- Upright member of a hinged machine door, 480 mm wide and 1259.5 mm high. One stands at each side.
- Datum: the door's lower edge.
- Cross rails, 30 mm high, meet the posts' inner faces at 15 and 1244.5 mm (middles).
- A sheet panel is screwed to the front at 50, 436, 822 and 1208 mm.
- Right post: hinges on its outer face at 624 and 1109 mm, terminals and a cable clip inside.
- Left post: a lock plate on the rear face at 650 mm. The lock holds with 500 N.
- A 3.5 mm cap closes the top, flush with the door's edge.
- Room: 78 mm wide beside a keyboard recess, and 62 mm deep from the panel to the machine's frame, including a gap for the seal.
- Fittings must be adjustable in height.
- Clean room, wiped with isopropanol. 40 a year, no special tooling.

Hinges, lock, panel, rails and cable fittings all fasten to the posts, on different faces and at heights that must be adjustable. A standard slotted profile in 6063 does this without a single drilled hole: M5 nuts slide in its slots. At 40 a year there is no case for a section of our own.

The 60 x 60 mm size has two slots on each face, 30 mm apart. All four faces are alike, so one post serves left and right. It leaves 2 mm of the 62 mm depth for the seal.

The hardest pull is on the locked door. Between the rails, 500 N at 650 mm gives 500 x 635 x 594.5 / 1229.5 = 154 N·m. Over a section modulus of roughly 15 cm³ that is about 10 MPa.

The post is sawn to 1259.5 - 3.5 = 1256 mm, which leaves room for the cap, and anodised. The open slots on the outside are harder to wipe than a plain tube.

The model, in CadQuery:

```python
"""Console post."""

import math
import cadquery as cq

SKIN = 1.5
BAY_TOP = 1308
PROFILE, SLOT_PITCH, SLOT_LIP, CORE_HOLE = 60, 30, 2, 6.8
CONSOLE_Z0 = 50
CONSOLE_TOP = BAY_TOP + SKIN
END_CAP_T = 3.5


def sin(degrees):
    return math.sin(math.radians(degrees))


def cos(degrees):
    return math.cos(math.radians(degrees))


def pair(middle, apart):
    return [middle - apart / 2, middle + apart / 2]


def row(middle, pitch, number):
    return [middle + (k - (number - 1) / 2) * pitch for k in range(number)]


def rounded_bar(width, height, length, radius):
    return (
        cq.Workplane("XY")
        .box(width, height, length, centered=(True, True, False))
        .edges("|Z")
        .fillet(radius)
    )


def slotted_profile(height, length, sides):
    """A profile of the 30 series with 8 mm slots, 60 wide; sides: the directions, in degrees, of the faces that have slots."""
    slot = [(1, 4.1), (-SLOT_LIP, 4.1), (-SLOT_LIP, 8.25), (-5, 8.25), (-9, 4.25)]
    cells = [(x, y) for x in pair(0, SLOT_PITCH) for y in row(0, SLOT_PITCH, height // SLOT_PITCH)]
    mouths = [(x, y, side) for x, y in cells for side in sides if x * cos(side) + y * sin(side) > -1]

    body = rounded_bar(PROFILE, height, length, 2)
    groove = (
        cq.Workplane("XY")
        .polyline(slot + [(x, -y) for x, y in reversed(slot)])
        .close()
        .extrude(length)
        .translate((SLOT_PITCH / 2, 0, 0))
    )
    for x, y, side in mouths:
        body = body.cut(groove.rotate((0, 0, 0), (0, 0, 1), side).translate((x, y, 0)))
    body = body.cut(cq.Workplane("XY").pushPoints(cells).circle(CORE_HOLE / 2).extrude(length))
    body = body.cut(rounded_bar(9, height - 5, length, 1))
    body = body.cut(rounded_bar(17, height - 19, length, 1))
    if height == PROFILE:
        body = body.cut(rounded_bar(PROFILE - 5, 9, length, 1))
        body = body.cut(rounded_bar(PROFILE - 19, 17, length, 1))
    return body


result = slotted_profile(PROFILE, CONSOLE_TOP - END_CAP_T - CONSOLE_Z0, (0, 90, 180, 270))
```
